- Lower shell and backbone of a 95 g folding quadcopter; 100,000 a year.
- Datum: seam z 0, centre x 0, nose −y; ground z −18.
- Arms swing on z 0 about (±20, −15) and (±23, 22): 4.4 mm bores, 6 mm eye radius, 2 × 10 screws with flanges at z 5.8.
- They fold back 105° front, 50° rear. Stop tabs: radius 4.75–7, 2.1 deep; open left tabs span −91° to −58° front, 9° to 47° rear.
- Rotors lift 0.4 N, 38 mm from each pivot; landings load the same points.
- Battery: 23 wide, z −12.2 to 2, enters from the tail to y −10; keys at x ±6 reach z −13.4; its connector, 12.6 wide, sits in the middle of its front.
- Camera: 8.4 mm ball radius, 3 mm trunnions at y −19.5, z 0; its bezel, 7.3 mm in radius, reaches 6.5 mm from their axis; tilts 90° down.
- Deck at z 2.35, notched at x ±11.75, y 19; canopy on the seam. 1.4 × 8 screws from below: x ±14.2, y −2.5 and 34.
- Antenna lead, 0.6 mm, stands at (10.7, −13.2).
- Boards above need air.

The arms hang on this piece, so I mould it in PA6-GF30, stiff enough for 1.1 mm walls. A 4.2 mm post carries each arm. Its screw passes freely through the top and grips only below z 1.2, so tightening squeezes the post and leaves the arm free to turn.

Thrust is a light load: 0.4 N × 38 mm = 15 mN·m. Landings are worse, so each ear is 2.3 mm thick, with a boss below it, a web to the flank and ribs toward the battery's guides. A cut in the ear's rim gives the tab its two stops.

The guides stand 23.5 mm apart at the floor and lean outward with their draft, so the battery has at least 0.25 mm of clearance on each side. Slots in the floor take its keys. The belly lies at z −13.5, 4.5 mm above the ground, less 0.4 mm at its marking dots.

The chin's lower opening takes the bezel when the camera is turned down. With the bezel's own radius of 7.3 mm it would leave only 0.03 mm on each side, less than the scatter of the mouldings, and the camera could jam before 90°. The half-round that forms this opening is therefore 7.5 mm in radius at the top, and its centre lies 0.2 mm ahead of the trunnions, at y −19.7. That gives the bezel about 0.2 mm on each side; the rear end lies at y −12.2, as the camera's stop. The wall round the opening is about 0.95 mm thick at its sides and 1.15 mm at the stop.

Camera and battery openings reach the rim, and the air slots are cut from below. Everything therefore leaves the mould vertically, without a slide.

The part in FreeCAD (millimetres):

```python
"""Tray."""

import math
import FreeCAD as App
import Part
from FreeCAD import Vector

SIDES = (1, -1)
DRAFT, FINE_DRAFT = 1, 0.6
WALL, THIN = 1.1, 1
FLANK = (  # y, half width at the seam, at the shoulder's height, at the belly
    (-25, 10.4, 7.5, 6), (-16, 14.8, 10.6, 9.8), (-8, 20.2, 13, 12.8), (-2, 21.3, 13.8, 13.4),
    (10, 20.3, 15.6, 13.4), (22, 20.1, 16.6, 13.4), (31, 19.3, 15.8, 13.4), (42, 17, 13, 13))
BELLY_Z = -13.5
SHELL_DRAFT = 2
NOSE_Y, TAIL_Y = -22.5, 39
CHIN = ((-22.4, -3), (-13, BELLY_Z))  # y, z
CHEEK = ((9.4, NOSE_Y, 0), (13, -20, 0), (8.4, -22, 12))
SHELL_SCREWS = [(side * 14.2, y) for y in (-2.5, 34) for side in SIDES]
CLEAR_D = 1.6
HEAD_ROOM_D = 3
SHELL_SCREW_Z = 0.9
LIP_Y, LIP_L, LIP_H = 10, 8, 1.4
VENT_W, VENT_L, VENT_PITCH, VENT_Y = 1.6, 11, 4, (2, 22)  # under the battery
INLET_X, INLET_Y, INLET_PITCH, INLETS = (14, 17.4), 8.5, 3, 5  # beside the battery, they lead air up to the boards
DOT_D, DOT_H, DOT_X = 1.6, 0.4, 10.5  # dots mark the clockwise propellers, and the belly beside their arms
STATIONS = {  # pivot, heading of the beam, bearing of the rotor, travel of the fold
    "front": ((20, -15), -38, -49, 105),
    "rear": ((23, 22), 35, 35, 50)}
EYE_R = 6
POST_D = 4.2
POST_H = 5.8
POST_ROOT = 0.3
POST_CLEAR = 2.1
POST_PILOT = 1.6
PILOT_Z = (1.2, -4.9)
EAR_BOSS_Z, GUSSET_T, EAR_RIB_Y = -5.9, 1.7, (20.6, 24.4)
GUSSETS = {"front": (152, -6.5), "rear": (180, -9)}  # bearing and lower end of the web under each ear
TAB_R, TAB_ANGLES, EAR_H = (4.75, 7), {"front": (-53, -20), "rear": (-26, 12)}, 2.3  # the fold's stop
ROTORS = {  # station, side, 1 for anticlockwise, angle at which the blades stand
    "front left": ("front", 1, -1, 43), "front right": ("front", -1, 1, -40),
    "rear left": ("rear", 1, 1, -22), "rear right": ("rear", -1, -1, 28)}
CAMERA_Y = -19.5
BEZEL_R = 7.3
CHIN_GAP = 0.2  # on each side of the bezel when it is turned down
ARCH_R = 8.8
TRUNNION_D = 3
TRUNNION_X = 10
RUN = 0.2
CHIN_WALL_Z = -5.4
PACK_W = 23
PACK_FRONT = -10
PACK_Z = -12.2
PACK_TOP = 2
SIDE_GAP, ROOF_GAP, OVERTRAVEL = 0.25, 0.35, 0.35
KEYS_W = 1.1
KEYS_X = 6
KEYS_Y = 33.5
HEADER_W = 12.6
BAY_X = PACK_W / 2 + SIDE_GAP
DECK_Z = PACK_TOP + ROOF_GAP
DECK_TOP = DECK_Z + THIN
DECK_KEY_Y, DECK_KEY_L = 19, 4
MAST_AT, MAST_Z, MAST_D, MAST_HOLE = (10.7, -13.2), (-8, -4), 2.8, 1  # the video antenna stands beside the camera in a socket

ORIGIN, X_AXIS, Z_AXIS = Vector(0, 0, 0), Vector(1, 0, 0), Vector(0, 0, 1)


def lean(height, angle=DRAFT):
    return height * math.tan(math.radians(angle))


def both(x, y):
    return [(side * x, y) for side in SIDES]


def pair(*shapes):
    """The shapes and their mirror images on the other side of the body."""
    return list(shapes) + Part.Compound(list(shapes)).mirror(ORIGIN, X_AXIS).Solids


def fused(shapes):
    return shapes[0].multiFuse(shapes[1:]).removeSplitter()


def posts(places, d, z0, z1, draft=DRAFT):
    """Round posts, or holes, in the open part: d across at z0, narrowing toward z1."""
    height = abs(z1 - z0)
    return [Part.makeCone(d / 2, d / 2 - lean(height, draft), height, Vector(x, y, z0), Vector(0, 0, z1 - z0))
            for x, y in places]


def wall(patch, z0, z1, draft=DRAFT):
    """A drafted block in the open part: the patch (x0, x1, y0, y1) lies at z0 and narrows toward z1."""
    x0, x1, y0, y1 = patch
    height = abs(z1 - z0)
    inset = lean(height, draft)
    a, b = (x1 - x0) / 2, (y1 - y0) / 2
    block = Part.makeWedge(-a, 0, -b, inset - b, inset - a, a, height, b, b - inset, a - inset)
    block.rotate(ORIGIN, X_AXIS, 90 if z1 > z0 else -90)
    return block.translated(Vector((x0 + x1) / 2, (y0 + y1) / 2, z0))


def rounded(x0, x1, y0, y1, z0, z1, radius):
    """An upright block with round corners."""
    box = Part.makeBox(x1 - x0, y1 - y0, z1 - z0, Vector(x0, y0, z0))
    return box.makeFillet(radius, [e for e in box.Edges if abs(e.Vertexes[0].Z - e.Vertexes[1].Z) > 0.1])


def at_pivot(shape, station, angle):
    """Turns a shape and sets it on the pivot of a left arm."""
    return shape.rotated(ORIGIN, Z_AXIS, angle).translated(Vector(*STATIONS[station][0], 0))


def flanks(column, height, inset):
    """The body between its two sides, which lean in from the seam to the widths of that column at that height."""
    def half(row, z):
        rise = z / height
        return row[1] - lean(abs(height), SHELL_DRAFT) * (rise - rise ** 3) - (row[1] - row[column]) * rise ** 3

    def spline(points):
        curve = Part.BSplineCurve()
        curve.interpolate(Points=points, Parameters=[float(row[0]) for row in FLANK])
        return curve.toShape()

    levels = []
    for step in range(8):
        z, points = height * (step * 0.19 - 0.1), []
        for k, row in enumerate(FLANK):
            before, after = FLANK[max(k - 1, 0)], FLANK[min(k + 1, len(FLANK) - 1)]
            along = (half(after, z) - half(before, z)) / (after[0] - before[0])
            upward = half(row, z + 0.5) - half(row, z - 0.5)
            slant = math.sqrt(1 + along ** 2 + upward ** 2)
            points.append((max(half(row, z) - inset * slant, 1), row[0]))
        left, right = [[Vector(side * x, y, z) for x, y in points] for side in SIDES]
        levels.append(Part.Wire([spline(left), Part.LineSegment(left[-1], right[-1]).toShape(),
                                 spline(right), Part.LineSegment(right[0], left[0]).toShape()]))
    return Part.makeLoft(levels, True, False, False, 8)


def outside(corners, inset):
    """All that lies outside the plane through three corners on the body's left side."""
    a, b, c = [Vector(*corner) for corner in corners]
    normal = (b - a).cross(c - a).normalize()
    if normal.x < 0:
        normal = normal * -1
    box = Part.makeBox(120, 120, 40, Vector(-60, -60, -inset))
    return box.transformed(App.Placement(a, App.Rotation(Z_AXIS, normal)).toMatrix())


def tray_hull(inset=0):
    """The tray as one solid; with an inset, the room in it."""
    side = [(NOSE_Y, 0), *CHIN, (TAIL_Y + lean(BELLY_Z, SHELL_DRAFT), BELLY_Z), (TAIL_Y, 0), (TAIL_Y, 5), (NOSE_Y, 5)]
    side = [Vector(-30, y, z) for y, z in side]
    points = []
    for k, here in enumerate(side):
        n0 = X_AXIS.cross((here - side[k - 1]).normalize())
        n1 = X_AXIS.cross((side[(k + 1) % len(side)] - here).normalize())
        points.append(here + (n0 + n1) * (inset / (1 + n0.dot(n1))))
    hull = Part.Face(Part.makePolygon(points + points[:1])).extrude(Vector(60, 0, 0))
    chin = [e for e in hull.Edges
            if abs(e.CenterOfMass.x) < 1 and e.CenterOfMass.y < 0 and e.CenterOfMass.z < -1]
    hull = hull.makeFillet(5 - inset, chin)
    hull = hull.cut(Part.makeBox(120, 120, 20, Vector(-60, -60, inset)))
    hull = hull.common(flanks(3, BELLY_Z, inset))
    corner = [*CHEEK[:2], (CHEEK[0][0] - lean(12, SHELL_DRAFT), NOSE_Y + lean(12, SHELL_DRAFT), -12)]
    return hull.cut(pair(outside(corner, inset)))


def pivots():
    return [place for pivot, *_ in STATIONS.values() for place in both(*pivot)]


def trunnion_seat():
    reach = TRUNNION_X + RUN
    return Part.makeCylinder((TRUNNION_D + RUN) / 2, 2 * reach, Vector(-reach, CAMERA_Y, 0), X_AXIS)


def cradles():
    """The two ribs between which the camera hangs."""
    return pair(wall((ARCH_R, TRUNNION_X + 1.2, NOSE_Y - 1, CAMERA_Y + 2.7), 0, floor - 1, -FINE_DRAFT))


def key_ways():
    """The slots in the tray's floor for the battery's keys"""
    half = KEYS_W / 2 + SIDE_GAP + 0.3
    return pair(rounded(KEYS_X - half, KEYS_X + half, KEYS_Y - OVERTRAVEL - 0.5, TAIL_Y + 1,
                        BELLY_Z, BELLY_Z + WALL + 0.1, 0.5))


def tray_recesses():
    """What is cored from the tray's outside: the ears and the screw wells."""
    return (posts(pivots(), 2 * (EYE_R - WALL), BELLY_Z - 2, -EAR_H)
            + posts(SHELL_SCREWS, HEAD_ROOM_D + 2 * lean(SHELL_SCREW_Z - BELLY_Z, FINE_DRAFT), BELLY_Z - 2, SHELL_SCREW_Z, FINE_DRAFT))


def chin_way(radius, z0, z1, draft=DRAFT, y=CAMERA_Y):
    """The way that the camera's bezel takes as it is turned down: round at the rear, open at the nose."""
    height = abs(z1 - z0)
    end = radius - lean(height, draft)
    rear = Part.makeCone(radius, end, height, Vector(0, y, z0), Vector(0, 0, z1 - z0), 180)
    front = Part.makeWedge(-radius, 0, -5, -5, -end, radius, height, 5, 5, end)
    front.rotate(ORIGIN, X_AXIS, 90 if z1 > z0 else -90)
    return rear.fuse(front.translated(Vector(0, y - 5, z0)))


def tray_openings():
    """What is cut from the tray's rim: for the camera and the battery."""
    return [chin_way(ARCH_R, 1, CHIN_WALL_Z, FINE_DRAFT),
            trunnion_seat(),
            wall((-BAY_X - 0.15, BAY_X + 0.15, TAIL_Y - 3, TAIL_Y + 2), 3, BELLY_Z + WALL + 0.05, FINE_DRAFT)]


def tab_ways():
    """The cut in each ear's rim in which the arm's tab runs: its ends are the stops, open and folded."""
    depth = EAR_H + 0.1
    slope = lean(depth, FINE_DRAFT)
    r0, r1 = TAB_R[0] - 0.25, TAB_R[1]
    left = []
    for station, (_, heading, _, travel) in STATIONS.items():
        a0, a1 = TAB_ANGLES[station][0], TAB_ANGLES[station][1] + travel
        way = Part.makeCone(r1, r1 - slope, depth, ORIGIN, Vector(0, 0, -1))
        way = way.cut(Part.makeCone(r0, r0 + slope, depth, ORIGIN, Vector(0, 0, -1)))
        for angle, tilt, y in ((a0, FINE_DRAFT, 0), (a1, -FINE_DRAFT, -20)):
            half = Part.makeBox(40, 20, 20, Vector(-20, y, -10))
            way = way.common(half.rotated(ORIGIN, X_AXIS, tilt).rotated(ORIGIN, Z_AXIS, angle))
        left.append(at_pivot(way, station, heading))
    return pair(*left)


def gussets():
    """The web that ties the boss under each ear to the flank"""
    def section(z, start, half):
        corners = [(start, -half), (EYE_R - 0.6, -half), (EYE_R - 0.6, half), (start, half), (start, -half)]
        return Part.makePolygon([Vector(x, y, z) for x, y in corners])

    left = []
    for station, (bearing, end) in GUSSETS.items():
        web = Part.makeLoft([section(0.1 - EAR_H, 0, GUSSET_T / 2),
                             section(EAR_BOSS_Z + 0.2, 1.2, GUSSET_T / 2 - 0.06),
                             section(end, EYE_R - WALL - 0.3, GUSSET_T / 2 - 0.12)], True, True)
        left.append(at_pivot(web, station, bearing))
    return pair(*left)


def vent(x, y):
    """A slot in the tray's floor, along the body."""
    r, h, z = VENT_W / 2, (VENT_L - VENT_W) / 2, BELLY_Z
    a, b = Vector(x + r, y + h, z), Vector(x - r, y + h, z)
    c, d = Vector(x - r, y - h, z), Vector(x + r, y - h, z)
    outline = Part.Wire([Part.Arc(a, Vector(x, y + h + r, z), b).toShape(), Part.LineSegment(b, c).toShape(),
                         Part.Arc(c, Vector(x, y - h - r, z), d).toShape(), Part.LineSegment(d, a).toShape()])
    return Part.Face(outline).extrude(Vector(0, 0, WALL + 0.1))


floor, stop = BELLY_Z + WALL / 2, PACK_FRONT - OVERTRAVEL
core = tray_hull(WALL / 2)
tray = tray_hull().cut(tray_hull(WALL))

ribs = posts(pivots(), 2 * (EYE_R + 0.05), 0, floor - 1, -DRAFT)
ribs += cradles()
ribs.append(chin_way(BEZEL_R + WALL + 0.2, floor - 1, CHIN_WALL_Z))
brace = wall((EYE_R - 0.8, EYE_R + 2.6, -0.65, 0.65), floor - 1, -0.1, FINE_DRAFT)
ribs += pair(at_pivot(brace, "front", GUSSETS["front"][0]))
for y in EAR_RIB_Y:  # from the ears to the battery's guides
    ribs += pair(wall((BAY_X + 0.6, 18, y - 0.65, y + 0.65), floor - 1, -0.1, FINE_DRAFT))
ribs += posts([MAST_AT], MAST_D + 0.2, floor - 1, MAST_Z[1], FINE_DRAFT)
ribs = fused(ribs).common(core)

# guides and stops of the battery, screw bosses, lips for the canopy
guides = pair(
    wall((BAY_X, BAY_X + WALL + 0.1, SHELL_SCREWS[0][1], TAIL_Y - 0.9), floor, DECK_Z, FINE_DRAFT),
    wall((BAY_X, BAY_X + WALL + 0.1, stop - 1.2, SHELL_SCREWS[0][1] + 0.5), floor, DECK_Z - 0.8, FINE_DRAFT),
    wall((BAY_X - 1.5, BAY_X + 0.5, stop - 1.2, stop), floor, DECK_Z - 0.8, FINE_DRAFT),
    wall((HEADER_W / 2 + 0.6, BAY_X - 0.9, stop - 1.2, stop), floor, DECK_Z, FINE_DRAFT),
    wall((18, 19.6, LIP_Y - LIP_L / 2, LIP_Y + LIP_L / 2), floor, -0.05, FINE_DRAFT))
guides += posts(SHELL_SCREWS, HEAD_ROOM_D + 1.9, floor, DECK_Z, FINE_DRAFT)
room = core.fuse(wall((-17, 17, PACK_FRONT - 2, TAIL_Y - WALL - 0.2), 0, 5, FINE_DRAFT))
guides = fused(guides).common(room)
tray = fused([tray, ribs, guides])

tray = fused([tray] + pair(
    wall((18.12, 19, LIP_Y - LIP_L / 2 + 0.2, LIP_Y + LIP_L / 2 - 0.2), -0.5, LIP_H),
    wall((BAY_X + 0.15, BAY_X + WALL - 0.05, DECK_KEY_Y - DECK_KEY_L / 2, DECK_KEY_Y + DECK_KEY_L / 2), DECK_Z, DECK_TOP),
    wall((9.2, 10.4, PACK_FRONT + 1, TAIL_Y - 1.5), floor, PACK_Z))  # runners
    + posts(pivots(), 2 * EYE_R, 0, -EAR_H, 5))
tray = tray.cut(tab_ways())
pins = [pin.makeChamfer(0.3, [e for e in pin.Edges if e.CenterOfMass.z > POST_H - 0.01])
        for pin in posts(pivots(), POST_D + lean(POST_H, FINE_DRAFT), 0, POST_H, FINE_DRAFT)]
tray = fused([tray] + pins)
tray = fused([tray] + posts(pivots(), POST_D + 2 * POST_ROOT + 0.1, 0, POST_ROOT + 0.1, 45))
tray = tray.cut(tray_recesses())
tray = fused([tray] + posts(pivots(), POST_D, -EAR_H, EAR_BOSS_Z, 3) + gussets())
tray = tray.cut(tray_openings())
tray = tray.cut(chin_way(BEZEL_R + CHIN_GAP, CHIN_WALL_Z + 0.1, BELLY_Z - 1, -FINE_DRAFT, CAMERA_Y - CHIN_GAP))  # its rear end stops the camera
tray = tray.cut(posts(pivots(), POST_CLEAR + 0.1, POST_H, PILOT_Z[0], FINE_DRAFT))
tray = tray.cut(posts(pivots(), POST_PILOT + 0.04, *PILOT_Z, FINE_DRAFT))
tray = tray.cut(posts([MAST_AT], MAST_HOLE + 0.1, *MAST_Z[::-1], FINE_DRAFT))
dots = [(side * DOT_X, max(STATIONS[station][0][1], PACK_FRONT + 3)) for station, side, turn, _ in ROTORS.values() if turn < 0]
tray = fused([tray] + posts(dots, DOT_D, BELLY_Z, BELLY_Z - DOT_H, 15))
tray = tray.cut(posts(SHELL_SCREWS, CLEAR_D + 0.05, DECK_Z, 0))
vents = [vent((k - 1.5) * VENT_PITCH, y) for y in VENT_Y for k in range(4)]
tray = tray.cut(vents + key_ways())
inlets = []
for k in range(INLETS):
    y = INLET_Y + (k - (INLETS - 1) / 2) * INLET_PITCH
    inlets += pair(rounded(*INLET_X, y - VENT_W / 2, y + VENT_W / 2, BELLY_Z - 1, -1, 0.5))
tray = tray.cut(inlets)

result = tray.removeSplitter()
Part.show(result)
```
